A stepper motor has to be held inside the housing of a linear module, square to the housing's back wall. Take the screw's axis at the motor's front face as datum, z toward the carriage, y toward the open side.

The motor is 35.2 square, with a pilot 22 x 2 and M3 threads 4.5 deep on a 26 square. Its 8 mm screw runs on to the carriage and pushes or pulls with up to 115 N.

The housing is 35.8 square inside with 2.4 mm corner flats. Its back wall lies at y −17.9, is 6.1 thick, and has countersunk M3 holes from outside at x ±5.5, z 3 and 16.

The same piece stops the carriage, metal on metal, with the carriage's end between z 5 and 8. Under the carriage, 8.4 mm is free above the back wall for the first 16 mm of its length. We need 50,000 a year.

The thrust acts 17.9 above the wall that holds the piece: 115 x 17.9 = 2.1 N m. An angle with a long sole takes that. Its two screw rows are 13 apart, so each row sees about 158 N, or 79 N a screw.

The sole is 18 wide, 20 long and 6.3 high. It reaches 14 under the carriage and stays 2.1 below it. The upright is 6 thick, which stops the carriage at z 6. Its motor screws are countersunk, because a raised head would meet the carriage first.

It is die-cast in A380. Draft would tilt the motor, so the sole carries 0.8 of stock and is milled with the motor's face against the fixed jaw. The pilot's bore is cut to 22.1. The outline leaves 0.15 a side in the housing. The first screw row lies under the upright, where its threads have about 8 mm of metal up to the pilot's bore.

CAD program (build123d, mm):

```python
"""Motor plate."""

import math
from collections import namedtuple
from functools import cache
from build123d import *

MODULE_W = 48
HALF = MODULE_W / 2
CAVITY, CAVITY_FLAT = 17.9, 15.5
MOTOR_PITCH = 26
PILOT_D = 22
PLATE_T, PLATE_FOOT, PLATE_SCREW_Y, PLATE_ROWS = 6, (18, 6.3, 20), 5.5, (3, 16)  # the foot's width, height and length
PITCH = {2: 0.4, 2.5: 0.45, 3: 0.5, 4: 0.7, 10: 1.5, 12: 1.5}
CLEAR = {2.5: 2.9, 3: 3.4, 4: 4.5}
X, Y, Z = Vector(1, 0, 0), Vector(0, 1, 0), Vector(0, 0, 1)
UP = (Align.CENTER, Align.CENTER, Align.MIN)
SIDES = (-1, 1)
Holes = namedtuple("Holes", "d depth along at tap blind sink ream", defaults=(False, False, 0, False))
Cut = namedtuple("Cut", "name plane sketch depth cutter")


def tan(degrees):
    return math.tan(math.radians(degrees))


def grid(a, b):
    """The four corners of an a by b pattern."""
    return [(i * a / 2, j * b / 2) for i in SIDES for j in SIDES]


def tapped(m, depth, along, at, blind=False):
    return Holes(m, depth, along, at, tap=True, blind=blind)


def clearance(m, depth, along, at, sunk=False):
    return Holes(CLEAR[m], depth, along, at, sink=round(2.24 * m, 2) * sunk)


def drilled_depth(holes):
    """A blind thread is drilled three pitches deeper."""
    return holes.depth + 3 * PITCH[holes.d] * (holes.tap and holes.blind) if holes.tap else holes.depth


def drill(all_holes):
    """Cuts patterns of holes from the part that is being built."""
    for holes in all_holes:
        r = holes.d / 2
        core = r - PITCH[holes.d] / 2 if holes.tap else r
        deep = drilled_depth(holes)
        lip = holes.sink / 2 + 0.3
        rows = [(0, -0.3), *([(lip, -0.3), (r, lip - 0.3 - r)] if holes.sink else [(r, -0.3)]), (r, holes.depth)]
        rows += [(core, holes.depth), (core, deep)] if deep > holes.depth else []
        rows += [(0, deep + core * tan(31) * holes.blind)]
        tool = Solid.revolve(Face(Wire.make_polygon([(a, 0, b) for a, b in rows])), 360, Axis.Z)
        add([Plane(at, z_dir=holes.along).location * tool for at in holes.at], mode=Mode.SUBTRACT)


def mill(cuts):
    """Sinks milled windows and steps into the part that is being built."""
    for cut in cuts:
        extrude((cut.plane * cut.sketch).faces(), amount=cut.depth, dir=-cut.plane.z_dir, mode=Mode.SUBTRACT)


def window(*boxes, r=0):
    """A sketch of rectangles, each (x0, x1, y0, y1); slots, where r is half their width."""
    with BuildSketch() as sketch:
        for x0, x1, y0, y1 in boxes:
            w, h = abs(x1 - x0), abs(y1 - y0)
            with Locations(((x0 + x1) / 2, (y0 + y1) / 2)):
                if abs(max(w, h) - 2 * r) < 1e-6:
                    Circle(r)
                elif abs(min(w, h) - 2 * r) < 1e-6:
                    SlotOverall(max(w, h), 2 * r, rotation=90 * (h > w))
                elif r:
                    RectangleRounded(w, h, r)
                else:
                    Rectangle(w, h)
    return sketch.sketch


def about(x, y, w, h):
    return x - w / 2, x + w / 2, y - h / 2, y + h / 2


def outline(points, mirrored=False, r=0):
    """A sketch through points; mirrored: they are its right half."""
    points = [*points, *((-a, b) for a, b in reversed(points))] if mirrored else list(points)
    area = sum(a[0] * b[1] - a[1] * b[0] for a, b in zip(points, points[1:] + points[:1]))
    with BuildSketch() as sketch:
        Polygon(*(points if area > 0 else points[::-1]), align=None)
        if r:
            fillet(sketch.vertices(), r)
    return sketch.sketch


def prism(sketch, z0, z1, draft=0, plane=Plane.XY, mode=Mode.ADD):
    """Extrudes a sketch from z0 to z1 on a plane; it narrows toward z1 by the draft."""
    way = 1 if z1 > z0 else -1
    faces = [face if face.normal_at().Z * way > 0 else -face for face in sketch.faces()]
    return extrude([plane.offset(z0) * face for face in faces], amount=abs(z1 - z0), taper=draft, mode=mode)


def pins(points, r, z0, z1, draft=0, plane=Plane.XY, mode=Mode.ADD):
    """Round bosses or cores of radius r at z0, narrowing toward z1."""
    with Locations(*[plane.location * Location((a, b, z0), (180 * (z1 < z0), 0, 0)) for a, b in points]):
        if draft:
            Cone(r, r - abs(z1 - z0) * tan(draft), abs(z1 - z0), align=UP, mode=mode)
        else:
            Cylinder(r, abs(z1 - z0), align=UP, mode=mode)


PLATE_STOCK, PLATE_DRAFT = 0.8, 1.2
PLATE_CUTS = [Cut("pilot bore", Plane.XY.offset(PLATE_T + 1), window(about(0, 0, PILOT_D + 0.1, PILOT_D + 0.1), r=PILOT_D / 2 + 0.05), PLATE_T + 1, 10),
              Cut("sole", Plane((0, -CAVITY - PLATE_STOCK, 0), X, -Y), window((-HALF, HALF, -5, PLATE_FOOT[2] + 5)), PLATE_STOCK, 16)]  # square to the motor's face
PLATE_HOLES = [clearance(3, PLATE_T, -Z, [(x, y, PLATE_T) for x, y in grid(MOTOR_PITCH, MOTOR_PITCH)], sunk=True)]
SOLE_HOLES = [tapped(3, deep, Y, [(s * PLATE_SCREW_Y, -CAVITY, row) for s in SIDES]) for row, deep in zip(PLATE_ROWS, (10, PLATE_FOOT[1]))]


@cache
def plate_casting():
    a, b, sole = CAVITY - 0.15, CAVITY_FLAT - 0.3, -CAVITY - PLATE_STOCK
    width, height, length = PLATE_FOOT
    with BuildPart() as plate:
        prism(outline([(b - PLATE_STOCK, sole), (a, -b), (a, b), (b, a)], mirrored=True, r=1), 0, PLATE_T, PLATE_DRAFT)
        prism(window((-width / 2, width / 2, sole + 0.1, height - CAVITY), r=1), 0, length, PLATE_DRAFT)
        pins([(0, 0)], PILOT_D / 2 - 0.7, 0, PLATE_T, -4, mode=Mode.SUBTRACT)
    return plate.part


@cache
def make_motor_plate():  # an angle on four screws; it is the carriage's stop too
    with BuildPart() as plate:
        add(plate_casting())
        mill(PLATE_CUTS)
        drill(PLATE_HOLES + SOLE_HOLES)
    return plate.part


result = make_motor_plate()
```
